Front half of a rolling baby toy's body. Datum: middle of the axle; x along it, −y forward, z up; mm.

- Axle: 3 diameter, half its bearing here. Hub faces at x ±20.3; wheels 70 across.
- Rear half: meets at y 0; 2.6 screws from behind at (0, −2.2, 38.4) and (0, 0, 50). Its lip enters a step 0.8 deep inside this half's edge; its screw wells, 5.4 across, take the boss tips 1 deep.
- Head: sits at z 57; floor 2 thick, 12.2 square hole. Must not turn, nor come off at 90 N.
- Bowl below: seam at z −15, dipping round the keypad at radius 23; 1 high lips inside both flanks. Two eyes bear at y −21.9, with 2.6 screws at x ±13.7, z −8.4; 400 N in a drop.
- Keypad, centred at z 4: ring 31 across; lugs of radius 17, 1.2 thick, fronts at y −23.4, upper 8 wide, lower 14.
- Circuit board: front at y −19.5; 2.2 screws at x ±13.7, z 16.4.
- The speaker's room needs a vent.
- 200,000 a year.

Many bosses on a thin sculpted skin, at this volume, mean injection-moulded ABS. Everything inside faces the rear, so it draws in one direction.

The wall is 1.6 mm. The belly's radius is 33.5 mm, 1.5 mm inside the wheels, and its flanks stand 1 mm off the hub faces' plane. Half collars run out to x ±19.9 and leave the hubs 0.4 mm of play.

The neck ends in half of a 12 mm square under half of a 17.6 mm flange. The square stops the head turning and the flange holds it down.

The bowl's eyes carry the drop load, so their 5.2 mm bosses are webbed to the flanks and stand on gussets that the eyes bear on. The board's bosses are tied to the flanks too.

Two fences at the keypad's upper seat stand 8.3 mm apart. Only the narrow lug passes, so the keypad can't go in upside down. A 1.3 mm hole in the chest is the vent.

The part in FreeCAD (millimetres):

```python
"""Front shell."""

import math

import FreeCAD as App
import Part
from FreeCAD import Vector

WALL, RIB = 1.6, 1.1
DRAFT, LONG_DRAFT, PILOT_DRAFT = 1, 0.6, 0.8  # degrees: bosses and ribs; flanks and the bowl's seam; screw holes
LIP_STEP = 0.75
LIP_DEEP = 0.8
LEAD_IN = 0.3  # chamfer on the neck bosses' tips and the fences; twice that under the flange
WHEEL_X = 20.3
BEARING_D, COLLAR_D, END_PLAY = 3.2, 6.4, 0.4  # greased plain bearings
COLLAR_X = WHEEL_X - END_PLAY  # the rear shell slides out between the wheels
BELLY_R, BELLY_A, FLANK, FLANK_EDGE = 33.5, 53, 19.3, 0.7  # a barrel: its radius, the half axis of its crown, its half width, its edge
NECK_TOP = 57
NECK = ((24, 37, 23.7), (27.5, 30.3, 20.5), (30, 23.6, 18.3), (32.7, 16.9, 16.1), (36.2, 13.5, 13.4), (40, 11.5, 11.5), (45, 10.1, 10.1), (51, 9.3, 9.3), (NECK_TOP + 1, 9.2, 9.2))  # z, half width, half depth
BELLY = tuple((z, BELLY_A * math.sqrt(1 - (z / BELLY_R) ** 2), math.sqrt(BELLY_R**2 - z**2)) for z in range(-24, 21, 4))
BODY = BELLY + NECK
SEAM_Z, SEAM_R = -15, 23  # the bowl's seam, and its dip round the keys
SPIGOT, SPIGOT_R, FLANGE_D, FLANGE_T, HEAD_FLOOR, NECK_PLAY = 12, 3, 17.6, 2.2, 2, 0.1  # square neck spigot in the head
VENT_D, VENT_Z = 1.3, 34.2  # the small opening in the chest, which vents the room behind the speaker
BOWL_LIP = 1  # the bowl's lips stop in a rebate in each flank
SHELL_PILOT = 2.1
BOSS_D = 5.2
SMALL_PILOT = 1.75
SMALL_BOSS_D = 4.5
WEB_W = 4.4
NECK_SCREWS = ((0, -2.2, 38.4), (0, 0, 50))  # x, y where boss and well meet, z
NECK_PILOTS = (8, 7.6)
FRONT_PILOT = 7.4
BOARD_PILOT = 6.4
WEIGHT_FRONT = -19.3
WEIGHT_BACK = 16.9
END_GAP = 0.2
POCKET_FRONT = WEIGHT_FRONT - END_GAP
POCKET_BACK = WEIGHT_BACK + END_GAP
EYE_T = 2.4
PAD_Z = 4
SURROUND_R = 15.5
SURROUND_PLAY = 0.15
LUG_R, LUG_W, LUG_Z, LUG_T, TOP_LUG_W = 17, 16, 23.4, 1.2, 8  # the surround's lugs behind the belly, on seats LUG_W wide; only the narrow one goes between the upper seat's fences
BOARD_T = 1.2
BOARD_FRONT = 19.5
BOARD_BACK = BOARD_FRONT - BOARD_T
BOARD_SCREW_X, BOARD_SCREW_Y = 13.7, 12.4
AHEAD = Vector(0, -1, 0)
FAR = 60  # beyond every wall
FRONT_SIDE = Part.makeBox(4 * FAR, 2 * FAR, 4 * FAR, Vector(-2 * FAR, -2 * FAR, -2 * FAR))  # all that lies ahead of the seam


def polygon(points):
    return Part.Face(Part.makePolygon(points + points[:1]))


def spline(points):
    curve = Part.BSplineCurve()
    curve.interpolate(points)
    return curve


def contour(rows, column, inset):
    """Points (size, z) close together on the curve through one column of the rows, moved inward by inset."""
    curve = spline([Vector(row[column], row[0], 0) for row in rows])
    edge, length = curve.toShape(), curve.length()
    points = []
    for k in range(301):
        u = curve.parameterAtDistance(length * k / 300, curve.FirstParameter)
        p, t = edge.valueAt(u), edge.tangentAt(u)
        points.append((p.x - inset * t.y, p.y + inset * t.x))
    return points


def size_at(points, z):
    k = min(max(sum(p[1] <= z for p in points), 1), len(points) - 1)
    (a, za), (b, zb) = points[k - 1], points[k]
    return a + (b - a) * (z - za) / (zb - za)


def levels(rows, inset, count=30):
    """The rows at even steps along the seam, moved inward by inset."""
    curves = [contour(rows, column, inset) for column in (1, 2)]
    low = max(rows[0][0] + inset, *(c[0][1] for c in curves))
    high = min(rows[-1][0] - inset, *(c[-1][1] for c in curves))
    heights = [z for _, z in curves[0] if low < z < high]
    heights = [low, *(heights[round(k * (len(heights) - 1) / count)] for k in range(1, count)), high]
    return [(z, *(size_at(c, z) for c in curves)) for z in heights]


def half_oval(z, half, depth, y):
    """The front half of an oval with its middle at y; it runs on a little to the rear."""
    turns = [k * math.pi / 12 for k in range(-2, 15)]
    reach = -depth - y
    points = [Vector(half * math.cos(t), y + reach * math.sin(t), z) for t in turns]
    curve = Part.BSplineCurve()
    curve.interpolate(Points=points, Parameters=turns)
    return Part.Wire([curve.toShape(), Part.makeLine(points[-1], points[0])])


def skin(rows, inset, y=0.0):
    """The front of a sculpted solid, from a little behind the plane at y."""
    sections = [half_oval(z, half, depth, y) for z, half, depth in levels(rows, inset)]
    return Part.makeLoft(sections, True, False, False, 8)


def seam_outline(rows, inset, y):
    """The skin's outline in the seam, drawn at y."""
    right = [Vector(half, y, z) for z, half, _ in levels(rows, inset)]
    left = [Vector(-p.x, y, p.z) for p in right]
    return Part.Face(Part.Wire([
        spline(right).toShape(),
        Part.makeLine(right[-1], left[-1]),
        spline(left).toShape(),
        Part.makeLine(left[0], right[0]),
    ]))


def flanks(half):
    """A slab of that half width, drafted both ways from the seam."""
    lean = FAR * math.tan(math.radians(LONG_DRAFT))
    points = [(half, 0), (half - lean, FAR), (lean - half, FAR), (-half, 0), (lean - half, -FAR), (half - lean, -FAR)]
    return polygon([Vector(x, y, -2 * FAR) for x, y in points]).extrude(Vector(0, 0, 4 * FAR))


def gable(z, fall):
    """All that lies under a roof with its ridge in the seam at z; fall is its draft, and negative where it rises."""
    eaves = z - FAR * math.tan(math.radians(fall))
    points = [(0, z), (-FAR, eaves), (-FAR, -FAR), (FAR, -FAR), (FAR, eaves)]
    return polygon([Vector(-FAR, y, h) for y, h in points]).extrude(Vector(2 * FAR, 0, 0))


def body_half(inset, y=0.0):
    half = skin(BODY, inset, y)
    if not inset:
        half = half.common(FRONT_SIDE)
    half = half.common(flanks(FLANK - inset)).common(gable(NECK_TOP - inset, DRAFT)).Solids[0]
    if not inset:
        edges = [e for e in half.Edges if e.Length > BELLY_R and abs(e.CenterOfMass.x) > FLANK - 1 and e.CenterOfMass.y < -1]
        half = half.makeFillet(FLANK_EDGE, edges)
    return half


def peg(x, z, tip, root, d, draft=DRAFT):
    """A drafted round along y, d across at its tip."""
    long = abs(root - tip)
    return Part.makeCone(d / 2, d / 2 + long * math.tan(math.radians(draft)), long, Vector(x, tip, z), Vector(0, root - tip, 0))


def pilot(mouth, d, deep):
    """The drafted hole in a screw boss, d across half way down, with its lead-in."""
    lean = deep / 2 * math.tan(math.radians(PILOT_DRAFT))
    hole = Part.makeCone(d / 2 + lean, d / 2 - lean, deep, Vector(*mouth), AHEAD)
    return hole.fuse(Part.makeCone(d / 2 + 0.35, d / 2, 0.35, Vector(*mouth), AHEAD))


def boss(x, y, z, d):
    """A screw boss that looks to the rear, with a lead-in round its tip."""
    return peg(x, z, y - LEAD_IN, -FAR, d).fuse(peg(x, z, y, y - LEAD_IN, d - 2 * LEAD_IN, 45))


def rib(x, y, z, width, height, deep):
    """A drafted block with the middle of its rear face at x, y, z."""
    ends = []
    for run in (0, deep):
        grow = run * math.tan(math.radians(DRAFT))
        a, b = width / 2 + grow, height / 2 + grow
        points = [Vector(x + i * a, y - run, z + k * b) for i, k in ((-1, -1), (1, -1), (1, 1), (-1, 1), (-1, -1))]
        ends.append(Part.makePolygon(points))
    return Part.makeLoft(ends, True, True)


def lug_seats(deep):
    """The drafted seats of the surround."""
    ends = []
    for run in (0, deep):
        grow = run * math.tan(math.radians(DRAFT))
        r, a, y = LUG_R + grow, LUG_W / 2 + grow, -LUG_Z - run
        b = math.sqrt(r**2 - a**2)
        p1, p2 = Vector(a, y, PAD_Z - b), Vector(a, y, PAD_Z + b)
        p3, p4 = Vector(-a, y, PAD_Z + b), Vector(-a, y, PAD_Z - b)
        ends.append(Part.Wire([
            Part.makeLine(p1, p2),
            Part.Arc(p2, Vector(0, y, PAD_Z + r), p3).toShape(),
            Part.makeLine(p3, p4),
            Part.Arc(p4, Vector(0, y, PAD_Z - r), p1).toShape(),
        ]))
    return Part.makeLoft(ends, True, True)


EYE_Z = PAD_Z - BOARD_SCREW_Y
FRONT_EYE_Y, REAR_EYE_Y = POCKET_FRONT - EYE_T, POCKET_BACK + EYE_T  # their outer faces, which bear on the shells
FRONT_SCREWS = tuple((way * BOARD_SCREW_X, -BOARD_BACK, EYE_Z) for way in (1, -1))
BOARD_SCREWS = tuple((way * BOARD_SCREW_X, -BOARD_BACK, PAD_Z + BOARD_SCREW_Y) for way in (1, -1))
FLANGE_Z = NECK_TOP + HEAD_FLOOR + 2 * NECK_PLAY


def body_lip(inset):
    """The step joint, which stops short of the bearings and the bowl."""
    foot = SEAM_Z + BOWL_LIP + 1 + inset - LIP_STEP
    width, height = 2 * (FLANK - inset), NECK_TOP - WALL - 1 - foot - (inset - LIP_STEP)
    lip = seam_outline(BODY, inset, -LIP_DEEP).extrude(Vector(0, 2 * LIP_DEEP, 0))
    lip = lip.common(Part.makeBox(width, 4 * LIP_DEEP, height, Vector(-width / 2, -2 * LIP_DEEP, foot)))
    gap = COLLAR_D + 2 * inset
    return lip.cut(Part.makeBox(FAR, 4 * LIP_DEEP, gap, Vector(-FAR / 2, -2 * LIP_DEEP, -gap / 2)))


def body_fittings():
    """Neck spigot, flange and bearing collars: half of each is on either shell."""
    # chamfered underneath, where the head's floor comes in
    points = [(0, FLANGE_Z - 1), (FLANGE_D / 2 - 1 - 2 * LEAD_IN, FLANGE_Z - 1), (FLANGE_D / 2, FLANGE_Z + 2 * LEAD_IN), (FLANGE_D / 2, 2 * FAR), (0, 2 * FAR)]
    flange = polygon([Vector(x, 0, z) for x, z in points]).revolve(Vector(0, 0, 0), Vector(0, 0, 1), 360)
    flange = flange.common(gable(FLANGE_Z + FLANGE_T, DRAFT)).cut(gable(FLANGE_Z, -DRAFT))
    spigot = Part.makeBox(SPIGOT, SPIGOT, FLANGE_Z - NECK_TOP + 1.5, Vector(-SPIGOT / 2, -SPIGOT / 2, NECK_TOP - 1))
    spigot = spigot.makeFillet(SPIGOT_R, [e for e in spigot.Edges if e.BoundBox.ZLength > 1])
    fittings = flange.fuse(spigot)
    for x in (FLANK - 1, -COLLAR_X):
        fittings = fittings.fuse(Part.makeCylinder(COLLAR_D / 2, COLLAR_X - FLANK + 1, Vector(x, 0, 0), Vector(1, 0, 0)))
    return fittings.common(FRONT_SIDE)


def body_room(y):
    """The hollow of a body shell, with the neck's bore."""
    bore = Part.makeCylinder(SPIGOT / 2 - WALL, 10, Vector(0, 0, NECK_TOP - 2 * WALL))
    return bore.common(gable(FLANGE_Z + FLANGE_T - WALL, DRAFT)).fuse(body_half(WALL, y))


def under_seam():
    """All that lies under the bowl's seam, which dips round the keys in front."""
    return gable(SEAM_Z, LONG_DRAFT).cut(peg(0, PAD_Z, -BOARD_FRONT, -FAR - 1, 2 * SEAM_R))


def bowl_rebates():
    """The steps in the flanks' lower edges that take the bowl's lips."""
    rebates = Part.makeBox(FAR, REAR_EYE_Y - FRONT_EYE_Y + 2 * LEAD_IN, 4 * BOWL_LIP, Vector(-FAR / 2, FRONT_EYE_Y - LEAD_IN, SEAM_Z - 2 * BOWL_LIP))
    rebates = rebates.common(gable(SEAM_Z + BOWL_LIP, LONG_DRAFT))
    return rebates.common(flanks(FLANK - LIP_STEP)).cut(flanks(FLANK - WALL - 1))


# fences
back = LUG_T - LUG_Z
fences = Part.makeCylinder(LUG_R, LUG_T, Vector(0, back, PAD_Z), AHEAD)
fences = fences.cut(Part.makeCylinder(SURROUND_R + 2 * SURROUND_PLAY, 3 * LUG_T, Vector(0, back + LUG_T, PAD_Z), AHEAD))
fences = fences.common(Part.makeBox(LUG_W, 3 * LUG_T, FAR, Vector(-LUG_W / 2, -LUG_Z - LUG_T, PAD_Z)))
gap = TOP_LUG_W / 2 + SURROUND_PLAY
points = [(-gap, -LUG_Z), (gap, -LUG_Z), (gap, back - LEAD_IN), (gap + LEAD_IN, back), (-gap - LEAD_IN, back), (-gap, back - LEAD_IN)]
fences = fences.cut(polygon([Vector(x, y, PAD_Z) for x, y in points]).extrude(Vector(0, 0, FAR)))

# room
room = body_room(1.0)
for x, y, z in NECK_SCREWS:
    room = room.cut(boss(x, y, z, BOSS_D))
for x, _, z in BOARD_SCREWS:
    room = room.cut(peg(x, z, -BOARD_FRONT, -FAR, SMALL_BOSS_D))
    room = room.cut(rib(math.copysign(FLANK - 2, x), -BOARD_FRONT - 0.5, z, 6, RIB, 15))  # tie to the flank
for x, _, z in FRONT_SCREWS:  # bosses of the bowl's front eyes, webbed to the flank, each on a gusset that the eye bears on
    room = room.cut(peg(x, z, FRONT_EYE_Y, -FAR, BOSS_D))
    room = room.cut(rib(x + math.copysign(BOSS_D / 2, x), FRONT_EYE_Y, z, BOSS_D, WEB_W, 12))
    height = z - SEAM_Z + 1
    room = room.cut(rib(x, FRONT_EYE_Y, z - height / 2, RIB, height, 12))
room = room.cut(lug_seats(12))  # seats of the surround

# shell
shell = body_half(0).fuse(body_fittings())
shell = shell.cut(room)
shell = shell.cut(under_seam())
shell = shell.cut(bowl_rebates())
lip = body_lip(LIP_STEP)
for x, _, z in NECK_SCREWS:
    lip = lip.cut(Part.makeCylinder(BOSS_D / 2 + 0.5, 4 * LIP_DEEP, Vector(x, 2 * LIP_DEEP, z), AHEAD))
shell = shell.cut(lip)
shell = shell.cut(peg(0, PAD_Z, -BELLY_R - 1, -LUG_Z + 1, 2 * (SURROUND_R + SURROUND_PLAY - 0.1)))
shell = shell.fuse(fences)
shell = shell.cut(peg(0, VENT_Z, -BELLY_R / 2, -BELLY_R / 4, VENT_D))
shell = shell.cut(Part.makeCylinder(BEARING_D / 2, FAR, Vector(-FAR / 2, 0, 0), Vector(1, 0, 0)))
for at, deep in zip(NECK_SCREWS, NECK_PILOTS):
    shell = shell.cut(pilot(at, SHELL_PILOT, deep))
for x, _, z in FRONT_SCREWS:
    shell = shell.cut(pilot((x, FRONT_EYE_Y, z), SHELL_PILOT, FRONT_PILOT))
for x, _, z in BOARD_SCREWS:
    shell = shell.cut(pilot((x, -BOARD_FRONT, z), SMALL_PILOT, BOARD_PILOT))

result = shell.removeSplitter()
Part.show(result)
```
